When crews load a cargo drone they rest 11.3 kg battery packs on the painted side beams and drag them across. We want a wear pad there.

The beam's top is 54 mm wide with edges rounded to 4 mm. Each pad starts at a strap cleat, which stands on it. The cleat's foot is 38 by 12 mm, with a disc 16 mm across in the middle. Cleat and beam have matching holes for 3.5 mm tapping screws, 13 mm either side of the beam's centre line. Measured along the beam from that line of holes, the wear happens between 35 and 100 mm. There are 120 mm free. Keep it low, so that packs don't catch. It sees sun, rain, fertiliser dust and -20 to 45 °C. Four go on each aircraft, so 8,000 a year.

The pad has to slide well, survive dragged edges and stay thin. Glass-filled nylon does that, and at 8,000 a year a simple flat mould makes it cheaply, with no machining.

It is 2 mm thick throughout, so it cools evenly and packs ride over it. The wear plate is 47 mm wide and 74 mm long, from 30 to 104 mm behind the screws, which covers the worn zone. Under the cleat sits a separate head, 44 by 22 mm, a few millimetres larger than the cleat's foot all round. An 8 mm neck joins the two, so it is one piece to handle and the plate lines itself up.

The cleat's own two screws pass through 3.9 mm holes and clamp the head. They don't hold the wear plate, which reaches 92 mm past the head: on the neck alone, a dragged pack could get under its edge, lift it and snap the neck. So the plate's whole underside, 47 by 74 mm, is glued to the beam's paint with an elastic two-part polyurethane adhesive when the head is screwed down. A one-part adhesive cures by the air's moisture, and too little of that gets under a plate this wide. Paint and nylon are both roughened and cleaned first. A worn pad has to be cut loose from the beam with a blade. The sides lean 1.5 to 3°, which frees the part from the mould.

CAD program (CadQuery, mm):

```python
"""Battery seat."""

import cadquery as cq

CLEAR = {2.9: 3.2, 3: 3.4, 3.5: 3.9, 4: 4.5, 4.2: 4.6, 5: 5.5, 6: 6.6, 8: 9}
BEAM_W = 54
CLEAT_SCREW = 13
SEAT_LENGTH = 104

SEAT_T = 2

# A wear pad on the side beam, y from the cleat; the cleat clamps its head, and the wear plate's whole underside is glued down
head = (
    cq.Workplane("XY", origin=(0, 1, 0))
    .placeSketch(cq.Sketch().rect(44, 22).vertices().fillet(3))
    .extrude(SEAT_T, taper=3)
)
neck = cq.Workplane("XY", origin=(0, 22, 0)).rect(8, 28).extrude(SEAT_T, taper=3)
pad = (
    cq.Workplane("XY", origin=(0, (SEAT_LENGTH + 30) / 2, 0))
    .placeSketch(cq.Sketch().rect(BEAM_W - 7, SEAT_LENGTH - 30).vertices().fillet(3))
    .extrude(SEAT_T, taper=1.5)
)
screw_holes = (
    cq.Workplane("XY")
    .pushPoints([(-CLEAT_SCREW, 0), (CLEAT_SCREW, 0)])
    .circle(CLEAR[3.5] / 2)
    .extrude(SEAT_T, taper=-1)
)
seat = head.union(neck).union(pad).cut(screw_holes)

result = seat
```
